A two-tier cart for machine feeders has an end frame at each end. This piece forms the frame's two uprights and the push handle that joins them on top. Heights are from the floor.

- The uprights' lower ends are at 105 mm, with their axes 540 mm apart. A 27.2 mm square threaded block for a caster is welded inside each.
- Three horizontal rails, 30 mm square and 510 mm long, are welded between the uprights, with top faces at 174, 505 and 1,040 mm.
- Clamps made for a 30 mm square section with 2 mm corners grip the rear upright.
- The handle may reach 1,400 mm at most, with no joint or edge where hands go.
- Load: a 200 N sideways push on the handle, which brings up to 34 N m into the rear upright at a clamp.
- Indoor use, wiped with isopropanol; the surface must conduct and must not flake.
- 1,200 a year.

The clamps and rails fix a 30 mm square section, and the caster block needs more than 27.2 mm inside. Tube of 30 x 30 x 1.2 leaves 27.6. It is 304 stainless, polished after welding, so there is no paint to flake or insulate.

One length bent twice over a mandrel gives uprights and handle without a joint. Both bends have a centreline radius of 200 mm, nearly seven tube depths, which is gentle on a thin wall. That leaves 540 - 400 = 140 mm of straight tube between them for the bender to grip.

The handle's axis is at 1,245 mm and its top at 1,260. The uprights stay straight up to 1,245 - 200 = 1,045 mm, so the highest rail, which ends at 1,040, still meets a flat face.

At a clamp the rear upright sees 34,000 N mm / 1,235 mm³ = 28 MPa, far below the yield of about 215.

The model, in build123d:

```python
"""Hoop. z is from the uprights' lower ends, which are FOOT_Z above the floor."""

from build123d import *

DEPTH = 570
HEIGHT = 1260
TUBE, TUBE_WALL, TUBE_R = 30, 1.2, 2
ARCH_R = 200
FOOT_Z = 105
LEG_Y = (DEPTH - TUBE) / 2
LEG_H = HEIGHT - TUBE / 2 - FOOT_Z


def tube_section(width=TUBE, height=TUBE, wall=TUBE_WALL):
    with BuildSketch() as section:
        RectangleRounded(width, height, TUBE_R)
        offset(amount=-wall, mode=Mode.SUBTRACT)
    return section.sketch


with BuildPart() as hoop:
    with BuildLine(Plane.YZ):
        FilletPolyline((-LEG_Y, 0), (-LEG_Y, LEG_H), (LEG_Y, LEG_H), (LEG_Y, 0), radius=ARCH_R)
    with BuildSketch(), Locations((0, -LEG_Y)):
        add(tube_section())
    sweep()

result = hoop.part
```
